As a prosthetic thumb closes, this strut makes its tip bend along with its base. It runs from a 2 mm pin in the thumb's bracket to a 2.5 mm pin in the tip, 46.1 mm away, in slots 6.4 mm wide at both ends, with 3.3 mm of room round the tip's pin. A drive link 2 mm thick, with an eye of 3 mm radius, shares the tip's pin on the middle plane and leaves the strut at 23 to 26 degrees. On the link's side lies the drive's housing, an edge of which, in the closed thumb, comes within 1.2 mm of the straight line between the pins, 16 mm from the tip's pin. The strut is pushed or pulled with up to 350 N and lies open to knocks and weather; yearly need, 200.

Strut and link pull against each other, so they should meet on the pin itself and not through the tip. The strut's head is therefore a fork with the link inside it. Its slot is 2.4 mm wide, which leaves two cheeks of 1.8 mm, and reaches 10.7 mm from the pin, where the link has swung clear of the bar.

The bar is 6 mm wide, to fill the slots with 0.2 mm a side, and 3 mm thick, with eyes of 3 mm radius. It is milled from 7075, since the fork needs a cut across the flat shape. It bows by 0.9 mm, and goes in with the bow away from the drive's housing. A straight bar would run 1.5 - 1.2 = 0.3 mm into that; 16 mm from the tip's pin the bow gives 0.6 mm, which leaves 0.3 mm free. At the middle 350 N gives 350 / 18 = 19 MPa, and the bow adds 350 x 0.9 x 1.5 / 13.5 = 35 MPa, far below yield. Buckling would take over 4 kN.

Both holes are reamed 0.03 mm over their pins, and the surface is anodised against weather.

CAD program (CadQuery, mm):

```python
"""Thumb strut."""

import math
import cadquery as cq

LINK_T = 2
ROD_PIN = 2.5
SMALL_PIN = 2
RUN = 0.03
GAP = 0.2
STRUT_FOOT = (17.3, -46)
STRUT_HEAD = (14.5, 0)
STRUT_W, STRUT_T, STRUT_EYE_R, STRUT_BOW, STRUT_FORK = 6, 3, 3, 0.9, 9.5

STRUT_L = math.dist(STRUT_FOOT, STRUT_HEAD)


def bowed_bar(length, knee, width, eye, thickness):
    """A flat link with an eye at each end, whose middle stands off the straight line at the knee."""
    u, v = knee
    slope = math.atan2(v, u)
    half = width / 2 / math.cos(slope)
    # the middle line of the bar bends with a radius of 12
    center = v - 12 / math.cos(slope)
    inner, outer = 12 - width / 2, 12 + width / 2
    bar = (
        cq.Workplane("XY")
        .moveTo(0, -half)
        .lineTo(u - inner * math.sin(slope), center + inner * math.cos(slope))
        .threePointArc((u, center + inner), (u + inner * math.sin(slope), center + inner * math.cos(slope)))
        .lineTo(length, -half)
        .lineTo(length, half)
        .lineTo(u + outer * math.sin(slope), center + outer * math.cos(slope))
        .threePointArc((u, center + outer), (u - outer * math.sin(slope), center + outer * math.cos(slope)))
        .lineTo(0, half)
        .close()
        .extrude(thickness)
    )
    eyes = cq.Workplane("XY").pushPoints([(0, 0), (length, 0)]).circle(eye).extrude(thickness)
    return bar.union(eyes)


def strut_fork():
    """Seen from the palm: the thumb's link lies in it."""
    gap = LINK_T + 2 * GAP
    start, end = STRUT_L - STRUT_FORK, STRUT_L + STRUT_EYE_R + 1
    return (
        cq.Workplane("XZ")
        .center((start + end) / 2, STRUT_W / 2)
        .slot2D(end - start + gap, gap)
        .extrude(5, both=True)
    )


strut = bowed_bar(STRUT_L, (STRUT_L / 2, STRUT_BOW), STRUT_T, STRUT_EYE_R, STRUT_W).cut(strut_fork())

for x, d in ((0, SMALL_PIN), (STRUT_L, ROD_PIN)):
    strut = strut.cut(cq.Workplane("XY").center(x, 0).circle((d + RUN) / 2).extrude(STRUT_W))

result = strut
```
